Insulation is wanted for a wax tank that runs at up to 99 °C inside a cabinet on which hands rest, for 300 stations a year. The tank is a trough 419 mm long, 168 wide and 96.5 deep outside, with lower edges of 6.5 radius, and it hangs in a column with 104 from its middle to the walls in front and behind, and a heated tube 111 below its top. Under its floor, a heater and backing plate add 3, held by eight nuts 10 across at 55 and 165 to each side of the middle, 20 in front and 60 behind; leads and sensors need a window of 76 x 30, centred 110 right and 20 behind, and an outlet 22 across comes down 90 left and 52 in front.

The jacket must keep heat in the wax and off the cabinet, yet leave nuts, sensors and outlet within reach. It is 6 mm closed-cell silicone sponge, which stands the heat and bends by hand. It is die cut flat, then wrapped round the trough and bonded, so it needs no mould.

One piece covers the floor and both long walls over 410 of length. The end walls stay bare. Wrapped, it is 180 deep, which leaves 14 to the cabinet's wall at front and rear. Its underside lies 105.5 below the tank's top, so it clears the heated tube by 5.5.

The floor part is set 3 lower than the tank, to take heater and backing plate without a bulge. Eight holes of 12 leave 1 round the nuts, so these can be tightened later. The window matches the 76 x 30 that leads and sensors need, and a 24 mm hole leaves 1 round the outlet.

The model, in FreeCAD:

```python
"""Tank jacket."""

import FreeCAD as App
import Part
from FreeCAD import Vector

T = 1.5
FOAM_T = 6
PAN_R = 5
TANK_Y = 436
TANK_W = 410
TANK_D = 165
TANK_H = 95
BEND_R = 45
OUTLET_X = -2 * BEND_R
OUTLET_Y = 384
OUTLET_D = 22
TANK_PAD = ((380, 105), (110, 80, 4, 2), (110, 0))
PAD_T = 1.5
TANK_PAD_Y = 20
WINDOW = (76, 30)


def rounded_block(length, width, depth, r):
    """Block hanging from z = 0, its two long bottom edges rounded."""
    block = Part.makeBox(length, width, depth, Vector(-length / 2, -width / 2, -depth))
    edges = [e for e in block.Edges
             if abs(e.CenterOfMass.z + depth) < 1e-6 and abs(abs(e.CenterOfMass.y) - width / 2) < 1e-6]
    return block.makeFillet(r, edges)


def trough(length, span, depth, t, r):
    """Floor and two walls, by their inside sizes, hanging from z = 0."""
    outer = rounded_block(length, span + 2 * t, depth + t, r + t)
    return outer.cut(rounded_block(length, span, depth, r))


def jacket(length, span, depth, pad, pad_y=0):
    """Sponge wrapped round a trough and its heater, open at the pad's window and nuts."""
    _, studs, window = pad
    foam = trough(length, span + 2 * T, depth + 2 * T + PAD_T - 6, FOAM_T, PAN_R + T)
    foam.translate(Vector(0, 0, -6))

    w, h = WINDOW
    opening = Part.makeBox(w, h, 2 * depth, Vector(window[0] - w / 2, pad_y + window[1] - h / 2, -2 * depth))
    upright = [e for e in opening.Edges if abs(e.CenterOfMass.z + depth) < 1e-6]
    cuts = [opening.makeFillet(2, upright)]

    dx, dy, nx, ny = studs
    for i in range(nx):
        for j in range(ny):
            x = (i - (nx - 1) / 2) * dx
            y = pad_y + (j - (ny - 1) / 2) * dy
            cuts.append(Part.makeCylinder(6, 2 * depth, Vector(x, y, -2 * depth)))
    return foam.cut(cuts)


part = jacket(TANK_W, TANK_D, TANK_H, TANK_PAD, TANK_PAD_Y)
outlet = Part.makeCylinder(OUTLET_D / 2 + 1, 2 * TANK_H, Vector(OUTLET_X, OUTLET_Y - TANK_Y, -2 * TANK_H))

result = part.cut(outlet)
Part.show(result)
```
